We need the backbone of a mini steering servo, 200,000 a year. In mm: heights from its upper seam, x from mid-length toward the lead.

- Motor below: x -6.4, face at -2.5, can 12 across, flats 10, boss 4, pinion 2.54 up to -0.5.
- Sensor: x 7.25, 8 square, from -4 to -8, bush 3.5 across up to -2.5, key 1.2 wide at -y, shaft 2 rising through.
- Gear pins: 1.2 at x 0, thrust at -0.85, inside a 3.4 gear hollow, wheels 11.06 across and down to -1.5; 1 at x -6.65, thrust at 1.2, inside a 6.1 gear hollow.
- Output gear: rests at 5.05; lug 34° wide, 2.6 to 4.5 out, down to 3.4, toward the lead at centre, stops at ±95°.
- Covers at 0 and -13.3; 1.4 screws at x ±12.6, y ±5.
- Lead neck 5.8 by 2.5 at -13.7.

Loads: 0.3 N m into a stop, 100 N down, 60 N sideways on the shaft. Bay: 29 by 13.5.

Every lower axis must sit in one piece, so a single 0.8 mm deck carries them all. Glass-filled PBT keeps the centres stable, and injection moulding forms the detail, cored from both ends.

The deck lies 1.7 mm below the seam. A 5.6 mm hood covers the motor pinion, opens toward the middle gear and carries the second pin inside the hollow of the pin's own gear. Both pins press into blind seats 0.01 mm under size.

The sensor's shaft runs in a 2.04 mm bore through a pedestal tied to both side walls, which takes the 60 N before it reaches the sensor. The pedestal's two wings are the stops, 112° from centre, since half the lug takes 17°. A nominal 1.2 mm radius blends them into the tower. The tower is cut back to about 0.5 mm of wall beside the middle wheels, its weakest place.

Ribs locate the motor. Two snap hooks hold the sensor, and windows in the deck let the mould form their barbs.

CAD program (CadQuery, mm):

```python
"""Middle case."""

from math import asin, cos, radians, sin, sqrt, tan
import cadquery as cq

CASE_L = 28.2
CASE_W = 13
MIDDLE_H = 13.3
CORNER_R = 0.5
DRAFT, BOSS_DRAFT = 0.5, 1
WALL, LOWER_WALL, INSIDE_R = 0.8, 1, 0.3  # round the gears, and round the motor
LEAD_IN, MOUTH, END_PLAY = 0.2, 0.15, 0.05  # lead-ins of edges and of holes, and room under each gear
WHEEL_PLAY = 0.15
UPPER_LIP_H, END_LIP_L, LIP_PLAY = 0.9, 6, 0.06  # lips interlock at both seams
LOWER_LIP_L = 21
LOWER_LIP_T = 0.47
REBATE_DEPTH = 0.65
SCREW_X, SCREW_Y = 12.6, 5
COLUMN_R = 1.6
PASSAGE_D = 1.6
MOTOR_X, SECOND_X, OUTPUT_X = -6.4, -6.65, 7.25
WHEEL_TIP_D = 11.06
CENTRE_PIN_D = 1.2
SECOND_PIN_D = 1
PIN_PRESS = 0.01
RUNNING_PLAY = 0.04
SEAT_BOSS_D = 2.6
DECK_Z, CENTRE_BOSS_Z, CENTRE_SEAT_DEPTH = -1.7, -0.85, 1.2
HOOD_D, HOOD_ROOF_Z, HOOD_TOP_Z = 5.6, -0.3, 0.7
HOOD_BOSS_Z, SECOND_SEAT_DEPTH = 1.2, 1.1
PEDESTAL_D, PEDESTAL_Z, WING_Z, CHEEK_L, CHEEK_T = 4.8, 5.05, 4.9, 6.8, 0.9
BRACE_ANGLE, BRACE_Z, WING_ROOT_R = 60, 3, 1.2
CRADLE_H, CRADLE_ANGLE, POCKET_H, RIB_T, RIB_PITCH = 10, 90, 5, 0.9, 4
CRADLE_PLAY, PILOT_PLAY, POCKET_PLAY, KEYWAY_PLAY = 0.06, 0.01, 0.1, 0.02  # a side
HOOK_W, HOOK_T, HOOK_BARB, HOOK_NOSE, HOOK_PLAY = 3, 0.7, 0.4, 1.2, 0.2
HOOK_WINDOW_L, HOOK_WINDOW_W, SHUT_OFF = 1, 3, 3  # at the barbs, and the lean of the faces where the mould's halves shut
UNDER_DECK_Z = DECK_Z - WALL
WHEEL_ROOM_R = WHEEL_TIP_D / 2 + WHEEL_PLAY  # free round the centre pin, so that its gears drop straight on
OUTPUT_Z = PEDESTAL_Z + END_PLAY
TRAVEL, OVERTRAVEL = 90, 5  # driven each way from the centre, and on from there to the stops; the sensor's track ends at 105
LUG_ANGLE = 34
CAN_D = 12
CAN_FLATS = 10
MOTOR_BOSS_D = 4
POT_W = 8
POT_H = 4
POT_BUSH_H = 1.5
POT_SHAFT_D = 2
POT_KEY_W = 1.2
POT_Z = UNDER_DECK_Z - POT_BUSH_H
HOOK_Z = POT_Z - POT_H - HOOK_PLAY
LEAD_Z = -13.7
NECK_W = 5.8
NOTCH_H = 2.2  # lower than the neck, so the case screws squeeze the relief onto the ribbon
END_WALL_X = CASE_L / 2 - MIDDLE_H * tan(radians(DRAFT))
SCREWS = [(x * SCREW_X, y * SCREW_Y) for x in (-1, 1) for y in (-1, 1)]


def up(z, x=0):
    return cq.Plane(origin=(x, 0, z), xDir=(1, 0, 0), normal=(0, 0, 1))


def down(z, x=0):
    return cq.Plane(origin=(x, 0, z), xDir=(1, 0, 0), normal=(0, 0, -1))


def narrowed(size, depth):
    """What the draft leaves of a size at that depth."""
    return size - 2 * depth * tan(radians(DRAFT))


def socket(plane, diameter, depth):
    """A flat-ended hole along the plane's normal, with a lead-in at its mouth."""
    mouth = cq.Solid.makeCone(diameter / 2 + MOUTH, diameter / 2, MOUTH, plane.origin, plane.zDir)
    return cq.Workplane(plane).circle(diameter / 2).extrude(depth).union(cq.Workplane(obj=mouth))


def room(seam, depth, height, wall):
    # The inside of the case between the screw columns; it opens at the plane seam, which lies so deep
    outline = (
        cq.Sketch()
        .rect(narrowed(CASE_L, depth) - 2 * wall, narrowed(CASE_W, depth) - 2 * wall)
        .rarray(2 * (SCREW_X + COLUMN_R), 2 * (SCREW_Y + COLUMN_R), 2, 2)
        .rect(4 * COLUMN_R, 4 * COLUMN_R, mode="s")
        .reset()
        .vertices("not (<X or >X or <Y or >Y)")
        .fillet(COLUMN_R)
        .reset()
        .vertices("<X or >X or <Y or >Y")
        .fillet(INSIDE_R)
        .reset()
    )
    return cq.Workplane(seam).placeSketch(outline).extrude(height, taper=DRAFT)


def upper_lip(length):
    # A lip of the upper seam, which stands on the deck against a wall at x = 0
    return (
        cq.Workplane("XZ")
        .polyline([(WALL / 4, DECK_Z), (WALL / 4, 0), (-LIP_PLAY, 0), (-LIP_PLAY, UPPER_LIP_H - LEAD_IN), (-LIP_PLAY - LEAD_IN, UPPER_LIP_H),
                   (-LIP_PLAY - WALL, UPPER_LIP_H), (-LIP_PLAY - RIB_T, DECK_Z)])
        .close()
        .extrude(length / 2, both=True)
    )


def lower_rebates(play):
    # Rebates for the lips of the lower seam, which are flush with the inside
    length, width = (narrowed(size, MIDDLE_H) - 2 * LOWER_WALL for size in (CASE_L, CASE_W))
    side = (width + LOWER_LIP_T) / 2
    return (
        cq.Workplane(up(-MIDDLE_H))
        .pushPoints([(0, -side), (0, side)])
        .rect(LOWER_LIP_L + 2 * play, LOWER_LIP_T + 2 * play)
        .pushPoints([(-(length + LOWER_LIP_T) / 2, 0)])
        .rect(LOWER_LIP_T + 2 * play, END_LIP_L + 2 * play)
        .extrude(REBATE_DEPTH)
    )


def hood_bore():
    # Pilot for the motor's boss, and the room of its pinion
    radius = MOTOR_BOSS_D / 2 + PILOT_PLAY
    return (
        cq.Workplane("XZ", origin=(MOTOR_X, 0, 0))
        .polyline([(0, UNDER_DECK_Z), (radius + LEAD_IN, UNDER_DECK_Z), (radius, UNDER_DECK_Z + LEAD_IN),
                   (radius, DECK_Z), (radius - LEAD_IN / 2, HOOD_ROOF_Z), (0, HOOD_ROOF_Z)])
        .close()
        .revolve(360, (0, 0), (0, 1))
    )


def cradle_stop():
    # The curved end of the motor's cradle
    plane = down(UNDER_DECK_Z, MOTOR_X)
    inner = CAN_D / 2 + CRADLE_PLAY
    can = cq.Solid.makeCone(inner, narrowed(2 * inner, -CRADLE_H) / 2, CRADLE_H, plane.origin, plane.zDir)
    half = CAN_D * tan(radians(CRADLE_ANGLE / 2))
    wedge = cq.Workplane(plane).polyline([(0, 0), (CAN_D, -half), (CAN_D, half)]).close().extrude(CRADLE_H, taper=DRAFT)
    return (
        cq.Workplane(plane)
        .circle(inner + LOWER_WALL)
        .extrude(CRADLE_H, taper=DRAFT)
        .cut(cq.Workplane(obj=can))
        .intersect(wedge)
    )


def motor_chamber():
    # The room under the deck, with the motor's cradle and the potentiometer's ribs left standing
    cradle = (
        cq.Workplane(down(UNDER_DECK_Z, MOTOR_X))
        .rarray(RIB_PITCH, CAN_FLATS + 2 * (CRADLE_PLAY + RIB_T), 2, 2)
        .rect(RIB_T, 2 * RIB_T)
        .pushPoints([(-CAN_D / 2 - CRADLE_PLAY - RIB_T, 0)])
        .rect(2 * RIB_T, RIB_T)
        .extrude(CRADLE_H, taper=DRAFT)
    )
    # Two ribs take the potentiometer's key between them; the third, opposite, bars it the wrong way round
    keyway, side = (POT_KEY_W + RIB_T) / 2 + KEYWAY_PLAY, POT_W / 2 + POCKET_PLAY + RIB_T
    ribs = (
        cq.Workplane(down(UNDER_DECK_Z, OUTPUT_X))
        .pushPoints([(-keyway, side), (keyway, side), (0, -side)])
        .rect(RIB_T, 2 * RIB_T)
        .extrude(POCKET_H, taper=DRAFT)
    )
    chamber = room(up(-MIDDLE_H), MIDDLE_H, MIDDLE_H + UNDER_DECK_Z, LOWER_WALL)
    return chamber.cut(cradle).cut(cradle_stop()).cut(ribs)


def hooks():
    # Two snap hooks that hold the potentiometer under the deck; they bend by 0.3, a strain of 1 per cent
    barb, tip = POT_W / 2 + POCKET_PLAY - HOOK_BARB, HOOK_Z - HOOK_NOSE
    lean = (UNDER_DECK_Z - HOOK_Z) * tan(radians(DRAFT))
    mouth = barb + HOOK_BARB + LEAD_IN
    throat = mouth - HOOK_NOSE / tan(radians(55))
    noses = (
        cq.Workplane("XZ", origin=(OUTPUT_X, 0, 0))
        .polyline([(-mouth, tip), (mouth, tip), (throat, HOOK_Z), (-throat, HOOK_Z)])
        .close()
        .extrude(HOOK_W, both=True)
    )
    return (
        cq.Workplane(down(UNDER_DECK_Z, OUTPUT_X))
        .rarray(2 * barb + HOOK_BARB + HOOK_T, 1, 2, 1)
        .rect(HOOK_BARB + HOOK_T + 2 * lean, HOOK_W)
        .extrude(UNDER_DECK_Z - tip, taper=DRAFT)
        .cut(noses)
    )


def hook_windows():
    # Windows in the deck, through which the backs of the barbs are formed
    windows = []
    for side in (-1, 1):
        sections = []
        for z in (HOOK_Z, DECK_Z):
            lean, flare = ((z - HOOK_Z) * tan(radians(angle)) for angle in (DRAFT, SHUT_OFF))
            length = HOOK_WINDOW_L + lean + flare
            plane = up(z, OUTPUT_X + side * (POT_W / 2 + POCKET_PLAY + lean - length / 2))
            sections.append(cq.Workplane(plane).rect(length, HOOK_WINDOW_W + 2 * flare).val())
        windows.append(cq.Solid.makeLoft(sections, True))
    return cq.Workplane().newObject(windows)


def wing_root(stop):
    # Blend between the tower and the wing at the angle stop, hollowed out by a cone that touches both
    height = WING_Z - DECK_Z
    centre_r = PEDESTAL_D / 2 + WING_ROOT_R
    reach = sqrt(centre_r**2 - WING_ROOT_R**2)
    turn = stop - asin(WING_ROOT_R / centre_r)
    x, y = centre_r * cos(turn), centre_r * sin(turn)
    inside = (x + 1.5 * (reach * cos(stop) - x), y + 1.5 * (reach * sin(stop) - y))
    hollow = cq.Solid.makeCone(WING_ROOT_R, narrowed(2 * WING_ROOT_R, -height) / 2, height, cq.Vector(OUTPUT_X + x, y, DECK_Z))
    return (
        cq.Workplane(up(DECK_Z, OUTPUT_X))
        .polyline([(0, 0), (x, y), inside])
        .close()
        .extrude(height)
        .cut(cq.Workplane(obj=hollow))
    )


def pedestal():
    # Lower bearing of the output: a closed tower, tied to both side walls by two wings, two braces and two cheeks
    # The wings' faces are the travel stops, blended into the tower, and the cheeks lead the top cover onto the pins
    half_w, stop = narrowed(CASE_W, DECK_Z) / 2 - WALL - LIP_PLAY, radians(TRAVEL + OVERTRAVEL + LUG_ANGLE / 2)
    base = up(DECK_Z, OUTPUT_X)
    tower = cq.Workplane(base).circle(PEDESTAL_D / 2).extrude(PEDESTAL_Z - DECK_Z, taper=DRAFT)
    wing_x = half_w / tan(stop)
    wings = (
        cq.Workplane(base)
        .polyline([(-CHEEK_L / 2, -half_w), (wing_x, -half_w), (0, 0), (wing_x, half_w), (-CHEEK_L / 2, half_w)])
        .close()
        .extrude(WING_Z - DECK_Z, taper=DRAFT)
    )
    root = wing_root(stop)
    cheek_y = half_w - CHEEK_T / 2
    cheeks = (
        cq.Workplane(base)
        .pushPoints([(0, -cheek_y), (0, cheek_y)])
        .rect(CHEEK_L, CHEEK_T)
        .extrude(WING_Z - DECK_Z, taper=DRAFT)
    )
    across, run = RIB_T / 2 / sin(radians(BRACE_ANGLE)), cheek_y / tan(radians(BRACE_ANGLE))
    brace = (
        cq.Workplane(base)
        .polyline([(-across, 0), (across, 0), (run + across, cheek_y), (run - across, cheek_y)])
        .close()
        .extrude(BRACE_Z - DECK_Z, taper=DRAFT)
    )
    lead_ins = (
        cq.Workplane("YZ")
        .pushPoints([(-half_w, WING_Z), (half_w, WING_Z)])
        .polygon(4, 4 * LEAD_IN)
        .extrude(CASE_L)
    )
    feet = (
        cq.Workplane(up(DECK_Z / 2, OUTPUT_X))
        .pushPoints([(0, -half_w), (0, half_w)])
        .box(CHEEK_L + LEAD_IN, CHEEK_T, -DECK_Z)
    )
    return (
        wings.union(tower)
        .union(root)
        .union(root.mirror("XZ"))
        .union(cheeks)
        .union(brace)
        .union(brace.mirror("XZ"))
        .cut(wheel_room())
        .cut(lead_ins)
        .union(feet)
    )


def wheel_room():
    # Kept free for the wheels on the centre pin
    top_r = narrowed(2 * WHEEL_ROOM_R, DECK_Z - OUTPUT_Z) / 2
    return cq.Workplane(obj=cq.Solid.makeCone(WHEEL_ROOM_R, top_r, OUTPUT_Z - DECK_Z, cq.Vector(0, 0, DECK_Z)))


def hood():
    # Hood over the motor pinion, open toward the first gear; its boss carries the second pin
    base = up(DECK_Z, SECOND_X)
    boss = cq.Workplane(base).circle(SEAT_BOSS_D / 2).extrude(HOOD_BOSS_Z - DECK_Z, taper=DRAFT)
    return (
        cq.Workplane(base)
        .circle(HOOD_D / 2)
        .extrude(HOOD_TOP_Z - DECK_Z, taper=DRAFT)
        .union(boss)
        .cut(wheel_room())
    )


outline = cq.Sketch().rect(CASE_L, CASE_W).vertices().fillet(CORNER_R).reset()
case = cq.Workplane(down(0)).placeSketch(outline).extrude(MIDDLE_H, taper=DRAFT)
# Sunk deck, with the motor chamber under it
case = case.cut(room(down(0), 0, -DECK_Z, WALL)).cut(motor_chamber())
case = case.union(hood()).union(pedestal()).union(hooks())
case = case.cut(hood_bore()).cut(hook_windows())
# Boss of the centre pin, and the blind seats that both pins are pressed into
case = case.union(cq.Workplane(up(DECK_Z)).circle(SEAT_BOSS_D / 2).extrude(CENTRE_BOSS_Z - DECK_Z, taper=BOSS_DRAFT))
for x, pin_d, mouth, depth in ((0, CENTRE_PIN_D, CENTRE_BOSS_Z, CENTRE_SEAT_DEPTH), (SECOND_X, SECOND_PIN_D, HOOD_BOSS_Z, SECOND_SEAT_DEPTH)):
    case = case.cut(socket(down(mouth, x), pin_d - PIN_PRESS, depth))
# The shaft runs in the whole height of the pedestal, which takes its side load before it can reach the potentiometer
case = case.cut(socket(up(UNDER_DECK_Z, OUTPUT_X), POT_SHAFT_D + RUNNING_PLAY, PEDESTAL_Z - UNDER_DECK_Z))
# Lips that rise into the ends of the top cover
lip = upper_lip(END_LIP_L).translate((CASE_L / 2 - WALL, 0, 0))
case = case.union(lip).union(lip.rotate((0, 0, 0), (0, 0, 1), 180))
# Rebates of the lower seam, and the notch of the cable relief
case = case.cut(lower_rebates(LIP_PLAY))
case = case.cut(cq.Workplane(up(LEAD_Z, END_WALL_X)).box(3 * LOWER_WALL, NECK_W, NOTCH_H))
# Screw passages, cored from both ends
for end in (down(0), up(-MIDDLE_H)):
    case = case.cut(
        cq.Workplane(end)
        .pushPoints(SCREWS)
        .circle(narrowed(PASSAGE_D, -MIDDLE_H / 2) / 2)
        .extrude(MIDDLE_H / 2, taper=DRAFT)
    )

result = case
```
